- Mounts the elbow motor of a robot inside its upper arm and lets the belt be tensioned by 1.5 mm each way.
- Origin: the motor's axis, on the face of three cast pads; y points along the belt to the driven pulley.
- The pads have M4 threads at x, y = −40, −6; 40, 6; and 0, 48.
- Motor: 60 mm frame, 1.5 kg, behind the pad face. Pilot 50 mm across and 2.5 mm high; four M4 x 12 screws on 70 mm come through its 7 mm flange. It stands turned, with its screws at 60°, 150°, 240° and 330° from x.
- Its pulley, 36 mm across, begins 8 mm above the pads.
- Belt pull: about 160 N at peak, plus pretension.
- 400 a year; dry.

The motor hangs behind the plate and the pads lie behind it too, so one flat sheet joins them. I laser-cut it from S235 and zinc-plate it.

It is 5 mm thick. The motor's screws reach just that far beyond their flange, and an M4 thread gets seven turns in steel. The plate also stays 3 mm below the pulley.

Three slots, 4.5 mm wide and 7.5 mm long, run along the belt and give the 1.5 mm each way. Three points also let the plate sit on the cast pads without rocking. The screw at y = 48 stands between the belt's two runs, on the side to which the belt pulls.

The middle hole is 50.4 mm, so the pilot drops in easily; the belt's tension sets the motor's place, and a close fit would gain nothing. The outline just wraps the slots and the threads, and comes to about 94 × 93 mm.

The model, in CadQuery:

```python
"""J3 motor plate."""

import math
import cadquery as cq

CLEAR = 4.5  # M4 screws
SLIDE = 1.5


def polar(r, degrees):
    return r * math.cos(math.radians(degrees)), r * math.sin(math.radians(degrees))


MOTOR_PILOT = 50
MOTOR_CIRCLE = 70
MOTOR_THREAD = 4
J3_PLATE = 5
J3_MOTOR_TURN = 15
J3_PLATE_SCREWS = [(-40, -6), (40, 6), (0, 48)]
J3_PLATE_OUTLINE = [(*polar(35, J3_MOTOR_TURN - 45), 6.5), (*J3_PLATE_SCREWS[1], 7), (*J3_PLATE_SCREWS[2], 8),
                    (*polar(35, J3_MOTOR_TURN + 135), 6.5), (*J3_PLATE_SCREWS[0], 7), (*polar(35, J3_MOTOR_TURN + 225), 6.5)]


def hull(circles):
    """The outline that runs anticlockwise round circles (u, v, r) on their tangents."""
    normals = []
    for (ua, va, ra), (ub, vb, rb) in zip(circles, circles[1:] + circles[:1]):
        du, dv = ub - ua, vb - va
        normals.append(math.degrees(math.atan2(dv, du) - math.acos((ra - rb) / math.hypot(du, dv))))
    outline = cq.Workplane("XY")
    for k, (u, v, r) in enumerate(circles):
        before = normals[k - 1]
        sweep = (normals[k] - before) % 360
        start, middle, end = [
            (u + x, v + y) for x, y in (polar(r, before + sweep * t) for t in (0, 0.5, 1))
        ]
        outline = outline.moveTo(*start) if k == 0 else outline.lineTo(*start)
        outline = outline.threePointArc(middle, end)
    return outline.close()


result = (
    hull(J3_PLATE_OUTLINE)
    .extrude(J3_PLATE)
    .faces(">Z")
    .workplane(origin=(0, 0, 0))
    .hole(MOTOR_PILOT + 0.4)
    # Slots that let a motor move 1.5 each way to tension its belt.
    .pushPoints(J3_PLATE_SCREWS)
    .slot2D(2 * SLIDE + CLEAR, CLEAR, 90)
    .cutThruAll()
    # motor threads
    .polarArray(MOTOR_CIRCLE / 2, 45 + J3_MOTOR_TURN, 360, 4)
    .hole(MOTOR_THREAD)
)
```
